Two hangers, 400 a year in all, carry a belt motor's tray 83.5 mm below a fixed plate, one on each side of the motor. With x = 0 on the motor's centre plane and y counted from the driven spindle toward the motor, the screws in both plate and tray are M5 at x ±43, y 62 and 88; the tray slides 2 mm either way along y to tension the belt, guided by a wall 72.9 mm wide at y 43 to 56 that runs between the hangers. Two jack screws in the tray press on the hangers from behind at y 100, 11.5 mm above the tray's top face, and the belt, 108.5 mm below the plate, pulls the tray toward the spindle with about 126 N at the motor's full torque.

The hanger is a spacer, a guide rail and a thrust face in one, and a plain block does all three. I mill it from 12.7 mm aluminium 6061-T6 bar, 50 mm deep and 83.5 mm high, the same for both sides.

Its depth runs along the belt's pull, from y 50 to y 100. The front end overlaps the tray's guide wall by 6 mm, and the rear face is where the jack screws press. The inner faces stand 73.3 mm apart, so the wall slides with 0.4 mm of play and keeps the tray's front within 0.2 mm of the middle. The motor's shaft stands square to the belt because the tray lies flat on the two lower ends, so both hangers must be equally high, with parallel ends.

Stress is no concern. The belt puts 126 x 108.5 / 2 = 6,800 N·mm on each hanger at the plate, and with the screw holes taken off the section modulus is about 5,000 mm³: 1.4 MPa.

Each end has two M5 threads 12 mm deep, with 3.85 mm of metal on either side of them.

The model, in OpenSCAD:

```openscad
// Motor leg, one of the two hangers. The origin is the middle of its lower end,
// which lies on the tray at x = 43 or -43, y = 75; z points up, to the plate.

$fn = 96;
eps = 0.01;

SIDES = [-1, 1];
BAR = 12.7;
PITCH = [[2.5, 0.45], [3, 0.5], [4, 0.7], [5, 0.8], [6, 1], [8, 1.25], [12, 1.75]];
MOUNT_Z = 157.5;
TRAY_Z = 68;
TRAY_FLOOR = 6;
TRAY_TOP = TRAY_Z + TRAY_FLOOR;
LEG_L = 50;
LEG_SCREW_PITCH = 26;

height = MOUNT_Z - TRAY_TOP;


// A hole down from z = 0.
module hole(d, depth) {
    translate([0, 0, -depth])
        cylinder(d = d, h = depth + eps);
}

// Blind hole that ends in the drill's point.
module drilled(d, depth) {
    rotate_extrude()
        polygon([
            [0, -depth - 0.3 * d],
            [d / 2, -depth],
            [d / 2, eps],
            [0, eps]
        ]);
}

// Blind thread; the tap drill goes some pitches further.
module tapped(d, depth, further = 3) {
    pitch = lookup(d, PITCH);
    drilled(d - pitch, depth + further * pitch);
    hole(d, depth);
}

module leg() {
    difference() {
        translate([-BAR / 2, -LEG_L / 2, 0])
            cube([BAR, LEG_L, height]);

        for (side = SIDES) translate([0, side * LEG_SCREW_PITCH / 2, 0]) {
            translate([0, 0, height])
                tapped(5, 12);
            rotate([180, 0, 0])
                tapped(5, 12);
        }
    }
}

leg();
```
